A red LED display shines through a window in the sloped panel of a laboratory stirrer, and this part has to let the light out, hide the dark parts behind it and keep spilled water and ethanol from the window. It lies in a recess 0.8 mm deep whose floor is 116 × 41.5 mm, with corners of 21.5 mm radius below and 0.8 mm above; a printed overlay 0.25 mm thick goes on top and must not stand above the panel. From the middle of the floor's lower edge, the window (40.5 × 15 mm) is centred 28.5 mm right and 31.5 mm up, and a round dam, 13.9 mm across at the floor, stands 33.5 mm right and 12 mm up. We need 8,000 a year.

A pane the size of the window would leave a joint all round it for liquid to find. I cover the whole recess with one unbroken film instead and bond it down, so the window has no edge of its own. Tinted polycarbonate passes the red light and hides the rest.

At 0.4 mm it leaves 0.15 mm of the recess's depth for two layers of adhesive, one under the film and one under the overlay. With transfer tape 0.05 mm thick for each, the overlay lies 0.05 mm below the panel's face; thicker tape than 0.075 mm would lift it out. The outline is 115.4 × 40.9 mm, which gives 0.3 mm of play all round. The only hole is 15 mm, about 0.5 mm clear of the dam. The narrowest bonded strip beside the window is the 2.2 mm above it, so the adhesive must be sound there. One flat thickness and webs over 3 mm suit a steel-rule die.

CAD program (FreeCAD, mm):

```python
"""Display filter.

x runs across the panel from its middle, y up the slope and z out of the face; z = 0 is the film's underside.
The lower edge of the recess's floor lies at y = 7.5. The recess is given here at its mouth, 0.5 mm larger all round than its floor.
"""

import FreeCAD as App
import Part
from FreeCAD import Vector

RECESS_W = 117
RECESS_LOW = 7
RECESS_HIGH = 49.5
RECESS_R, RECESS_TOP_R = 22, 1.3
OVERLAY_PLAY = 0.8
FILTER_T, OVERLAY_HOLE = 0.4, 15
KNOB_AT = (33.5, 19.5)


def recess(inset):
    x = RECESS_W / 2 - inset
    low, high = RECESS_LOW + inset, RECESS_HIGH - inset
    r, top_r = RECESS_R - inset, RECESS_TOP_R - inset
    up = Vector(0, 0, 1)
    return Part.Face(Part.Wire([
        Part.makeLine(Vector(-x + r, low, 0), Vector(x - r, low, 0)),
        Part.makeCircle(r, Vector(x - r, low + r, 0), up, 270, 360),
        Part.makeLine(Vector(x, low + r, 0), Vector(x, high - top_r, 0)),
        Part.makeCircle(top_r, Vector(x - top_r, high - top_r, 0), up, 0, 90),
        Part.makeLine(Vector(x - top_r, high, 0), Vector(-x + top_r, high, 0)),
        Part.makeCircle(top_r, Vector(-x + top_r, high - top_r, 0), up, 90, 180),
        Part.makeLine(Vector(-x, high - top_r, 0), Vector(-x, low + r, 0)),
        Part.makeCircle(r, Vector(-x + r, low + r, 0), up, 180, 270),
    ]))


film = recess(OVERLAY_PLAY).extrude(Vector(0, 0, FILTER_T))
knob_hole = Part.makeCylinder(OVERLAY_HOLE / 2, FILTER_T + 2, Vector(*KNOB_AT, -1))

result = film.cut(knob_hole)
Part.show(result)
```
